This is the fixed pivot of a swinging grab jaw. Distances are in mm from its middle, and both ends are alike.
- Two lugs carry it: each 20 thick, from 180 to 200, with a 20.3 hole.
- The jaw's tube turns on it through two bronze bushes, each from 162 to 179. Their bore is 20.1 as made, and closes to about 20.04 where they are pressed into the tube. Between them the tube's bore is 21.
- It must stay put endways, held by M16 lock nuts with 3 mm washers outside the lugs. Tightening these must not draw the lugs together, or the jaw binds.
- Worst case, one bush carries the whole 5.2 kN of cylinder and grip.
- The jaw swings 43° at up to 60°/s, in wet grit.
- Fitters renew it on site; 200 a year go into new machines.

5.2 kN at a bush's middle, 19.5 mm from the lug's middle, bends the axle with 101 N m. At 19.94 mm diameter that is 130 MPa, comfortable for 42CrMo4. It is turned from bright bar at both ends, and then the journal is ground for the bushes.

- The journal is 0.10 mm under the bushes' bore once they are pressed in, so it runs free with some grit about.
- Its shoulders are 401 mm apart and the lugs' outer faces 400. The nuts tighten against the shoulders, and the lugs keep 0.5 mm of play at each end.
- That holds only at a low torque. Washer and shoulder meet on a narrow ring, from 17 to 19.1 mm in diameter, or 61 mm². The usual 200 N m for M16 pulls with about 62 kN and presses the ring with 1,000 MPa, which sinks the washer and can dish it onto the lug. Fitters must tighten the nuts to no more than 60 N m above their running torque: 19 kN and 310 MPa.
- Each end goes on 27 mm at M16, enough for washer and lock nut.
- A neck of 13 mm diameter, 3 mm wide, gives the thread somewhere to run out.

The part in CadQuery (millimetres):

```python
"""Jaw axle."""

import cadquery as cq

AXLE_D = 20
LUG_Y = 180
LUG_T = 20
AXLE_END, AXLE_PLAY = LUG_Y + LUG_T + 0.5, 0.06  # the nuts seat on the axle's shoulders
AXLE_RELIEF = AXLE_END + 2.5, AXLE_END + 5.5
stock = 0

end, r, (low, high) = AXLE_END, (AXLE_D - AXLE_PLAY) / 2, AXLE_RELIEF
half = [
    (r + stock, end - 2),
    (r - 0.4, end),
    (8, end),
    (8, low),
    (6.5, low),
    (6.5, high),
    (8, high),
    (8, end + 25.5),
    (6.5, end + 27),
    (0, end + 27),
]
axle = (
    cq.Workplane("XZ")
    .polyline([(x, -z) for x, z in half[::-1]] + half)
    .close()
    .revolve(360, (0, 0, 0), (0, 1, 0))
)

result = axle
```
